- Upright side plate of a cradle in which a 100 kg reel lies on two rollers.
- Datum: the plate's lower corner nearest the column; x along the deck, z up.
- Drive shaft, 30 mm, passes at x 96, z 97; its flange bearing outside takes four M10 screws on an 83 mm square.
- Idler axle, 29.96 mm, rests at z 97, at x 335 or 409. It is lifted in, out and across by hand.
- Tie bars, 25 mm, with M12 bolts: (34, 171), (316, 31), (500, 109).
- Deck angles, M8 at z 29: x 52, 80, 450, 478.
- Motor's torque post, M8: (136, 187). Cable clips, M5: (43, 14), (199, 120).
- Loads: about 320 N from each roller, up to 35 degrees from the vertical; 350 N across the post.
- Indoors; 200 a year.

Threads set the thickness here, not the reel: 12 mm of S235 gives M10 more than one diameter, so the bearing and the post need no nuts on the reel's side.

The outline is 530 x 210 mm, cut by laser with its slots and large holes. Holes smaller than the thickness are drilled and tapped in a jig. Powder coat follows.

The two open slots are 31 mm wide, 1 mm more than the axle, with round floors that hold it at z 97. The tongue between them ends at 165 mm, 45 mm below the plate's top, and is rounded. To change slots the axle rises 83 mm instead of 128. The top corners have a 4 mm radius, for hands.

A 45 mm hole lets the drive shaft pass with 7.5 mm all round, so only the bearing locates it. The tie bolts get plain 13.5 mm holes.

CAD program (CadQuery, mm):

```python
"""Far plate, drawn lying flat from the brief's datum: the brief's z is y here, and z runs through the thickness, from the outer face toward the reel."""

import cadquery as cq

CLEAR = {3: 3.4, 4: 4.5, 5: 5.5, 6: 6.6, 8: 9, 10: 11, 12: 13.5}
DECK_L = 855
PLATE_L, PLATE_H, PLATE_T = 530, 210, 12
PLATE_X = DECK_L - PLATE_L
DRIVE_X, ROLLER_H, SLOTS_X, SLOT_W, TONGUE_H = 421, 97, (660, 734), 31, 165
TIES = [(359, 171), (641, 31), (825, 109)]
ANGLES_X = (391, 789)
ANGLE_PITCH = 28
ANGLE_HOLE = 29
UNIT_BOLTS = 83
SHAFT_HOLE = 45
SHAFT_D = 30
SHAFT_PLAY = 0.04
ARM_EYE = (40, 90)
CABLE_X = 510
CABLE_H = 28
CLIP_HOLE = 14
CLIPS_AT = (368, 120)
POST_AT = (DRIVE_X + ARM_EYE[0], ROLLER_H + ARM_EYE[1])


def grid(x, y, across, along=0):
    """Two points, or four, about a middle."""
    return [(x + i * across / 2, y + j * along / 2) for i in (-1, 1) for j in ((-1, 1) if along else (0,))]


PLATE_TAPS = [p for x in ANGLES_X for p in grid(x, ANGLE_HOLE, ANGLE_PITCH)]
CLIP_SCREWS = [(CLIPS_AT[0], CABLE_H - CLIP_HOLE), (CABLE_X + CLIP_HOLE, CLIPS_AT[1])]
more_holes = [(8, [POST_AT]), (5, CLIP_SCREWS)]

tongue = SLOTS_X[1] - SLOTS_X[0] - SLOT_W
tongue_y = TONGUE_H - tongue / 2
slot_r = SLOT_W / 2
slot_y = ROLLER_H + (SLOT_W - SHAFT_D + SHAFT_PLAY) / 2
left, right = [x - PLATE_X for x in SLOTS_X]

plate = (
    cq.Workplane("XY")
    .lineTo(PLATE_L, 0)
    .lineTo(PLATE_L, PLATE_H)
    .lineTo(right + slot_r, PLATE_H)
    .lineTo(right + slot_r, slot_y)
    .threePointArc((right, slot_y - slot_r), (right - slot_r, slot_y))
    .lineTo(right - slot_r, tongue_y)
    .threePointArc(((left + right) / 2, TONGUE_H), (left + slot_r, tongue_y))
    .lineTo(left + slot_r, slot_y)
    .threePointArc((left, slot_y - slot_r), (left - slot_r, slot_y))
    .lineTo(left - slot_r, PLATE_H)
    .lineTo(0, PLATE_H)
    .close()
    .extrude(PLATE_T)
    .edges("|Z")
    .edges(">Y")
    .fillet(4)
)

holes = [(SHAFT_HOLE, [(DRIVE_X, ROLLER_H)]), (CLEAR[12], TIES), (10, grid(DRIVE_X, ROLLER_H, UNIT_BOLTS, UNIT_BOLTS)), (8, PLATE_TAPS)]
for d, points in holes + more_holes:
    plate = plate.cut(
        cq.Workplane("XY")
        .pushPoints([(x - PLATE_X, z) for x, z in points])
        .circle(d / 2)
        .extrude(PLATE_T)
    )

result = plate
```
